- Carries a belt pulley between two bearings and joins it to a motor coupling. 300 a year, indoors.
- Datum: the pulley's middle plane, motor side positive.
- Pulley: ±8.5 mm, bore 12 mm, with a 4 x 4 x 16 mm parallel key.
- Bearings of 12 x 24 x 6 mm have their outer faces at ±19 mm. Loose spacing flanges fill the gaps to the pulley. The shaft must stop this stack from moving toward the motor.
- Cover holes on both sides are 14.5 mm.
- Coupling hub: bore 14 mm, from 27.5 to 42.5 mm. Its flexing discs begin there and must stay free.
- Belt pull 260 N across the shaft, torque 0.8 N m, 400 rpm.

The two bores set two diameters, and the step between them does the locating. The shaft is 12.01 mm through pulley and bearings, a light press for the inner rings, and 13.97 mm from +19 mm outward. The outer face of the motor-side bearing stops against that shoulder, with flanges and pulley stacked behind it.

The thick end reaches 40.5 mm. That puts 13 mm into the hub and stops 2 mm short of the discs. The other end is at -20.2 mm, just past its bearing.

Half the belt pull at 16 mm from a bearing's middle gives 130 N x 16 mm = 2.1 N m. Even counting only a 9.5 mm round beside the key seat, that is 25 MPa. Stainless 303 is ample, turns well and needs no plating.

The key seat is milled 2.5 mm deep. A centre hole in the thin end supports the shaft for grinding.

CAD program (CadQuery, mm):

```python
"""Upper drive shaft."""

from math import radians, tan
import cadquery as cq

LEAD_IN = 0.5
SLIP = 0.03
SEAT_OVER = 0.01
CENTRE_DEPTH = 2.5  # the 60 degree centre hole in a driven shaft's end
MOTOR_SHAFT_D, MOTOR_SHAFT_L = 14.0, 30.0
COUPLING_L = 34.0
DISC_GAP = 4.0
COUPLING_HUB_L = (COUPLING_L - DISC_GAP) / 2
SHAFT_SHORT = 2.0  # a driven shaft stops so far short of the discs

width = 45.0

# Bearing cover
bearing, bearing_depth = (12.0, 24.0, 6.0), 3.5  # 6901

# Pulley, shafts and belt
hub_l = 40.4
key, key_seat = (4.0, 4.0, 16.0), 2.5  # DIN 6885-1 key

# Motor bracket and coupling
bracket_l = 54.0

seat_y = width / 2 - bearing_depth  # a bearing's outer face
# A coupling is set along its shaft so that the motor's shaft fills the outer hub and stops at the discs
coupling_at = bracket_l - MOTOR_SHAFT_L - DISC_GAP - COUPLING_HUB_L

# A driven shaft ends in its coupling's first hub.
tip, coupled = width / 2 + coupling_at + COUPLING_HUB_L - SHAFT_SHORT, MOTOR_SHAFT_D - SLIP
key_floor = bearing[0] / 2 - key_seat

centre_hole = cq.Workplane(
    obj=cq.Solid.makeCone(
        CENTRE_DEPTH * tan(radians(30)), 0, CENTRE_DEPTH, pnt=cq.Vector(0, 0, -hub_l / 2), dir=cq.Vector(0, 0, 1)
    )
)
keyway = cq.Workplane("YZ", origin=(key_floor, 0, 0)).slot2D(key[2], key[0], 90).extrude(key[1])

result = (
    cq.Workplane("XY", origin=(0, 0, -hub_l / 2))
    .circle((bearing[0] + SEAT_OVER) / 2)
    .extrude(seat_y + hub_l / 2)
    .union(cq.Workplane("XY", origin=(0, 0, seat_y)).circle(coupled / 2).extrude(tip - seat_y))
    .faces("<Z or >Z")
    .edges()
    .chamfer(LEAD_IN)
    .cut(centre_hole)
    .cut(keyway)
)
```
